Ten a year, two on each helicopter: the runner that keeps the machine from sinking into soft soil and from digging in when it lands moving forward.

Each runner is held by two feet on the ends of the landing struts. Each foot has a 16.1 mm bore about 20 mm long with its own locking screws. The bores are in line, parallel to the ground, with centres 476 mm apart. On a hard floor the feet touch first, 5 mm below the runner, so it works on soft ground only. The runner must go in after the feet are fixed.

The worst landing is three times 25 kg on one side: 736 N spread along the runner. Stones, wet grass and mud are normal. A bent one should be cheap to replace.

The feet ask for 16 mm round, and low weight asks for tube. In 6061 with a 1 mm wall the section modulus is 166 mm³. Spread over 570 mm of straight runner, 736 N is 1.29 N/mm. Between feet 476 mm apart that bends it with 1.29 × 476² / 8 = 36.5 N m, or 220 MPa. The alloy yields near 275, so it holds, though a single stone midway could bend it.

Only the front end turns up: 18° on a 100 mm radius, then 42 mm straight, which lifts the tip about 18 mm over clods. The rear stays straight, so the tube slides tail first through both feet. It ends 57 mm behind the rear foot, and the bend starts 37 mm ahead of the front foot's centre, clear of its bore.

One bend in stock tube needs no special tooling, and a spare is quickly made.

CAD program (build123d, mm):

```python
"""Skid. The origin is on the tube's axis at its rear end; x points forward and y up.
SKID_REAR and SKID_BEND_Y count from midway between the two feet, positive to the rear."""

from math import cos, radians, sin, tan
from build123d import *

SKID_D = 16
SKID_WALL = 1
SKID_REAR = 295
SKID_BEND_Y = -275
SKID_RISE = 18
SKID_R = 100
SKID_TIP = 42
CUT = Mode.SUBTRACT


def polar(radius, angle, z=0):
    return Vector(radius * cos(radians(angle)), radius * sin(radians(angle)), z)


def bent_tube(points, radius, d, wall):
    with BuildPart() as piece:
        with BuildLine() as path:
            FilletPolyline(*points, radius=radius)
        with BuildSketch(Plane(Vector(points[0]), z_dir=Vector(points[1]) - Vector(points[0]))):
            Circle(d / 2)
            Circle(d / 2 - wall, mode=CUT)
        sweep(path=path.line)
    return piece.part


tangent = SKID_R * tan(radians(SKID_RISE / 2))
knee = Vector(SKID_REAR - SKID_BEND_Y + tangent, 0)

result = bent_tube([Vector(), knee, knee + polar(tangent + SKID_TIP, SKID_RISE)], SKID_R, SKID_D, SKID_WALL)
```
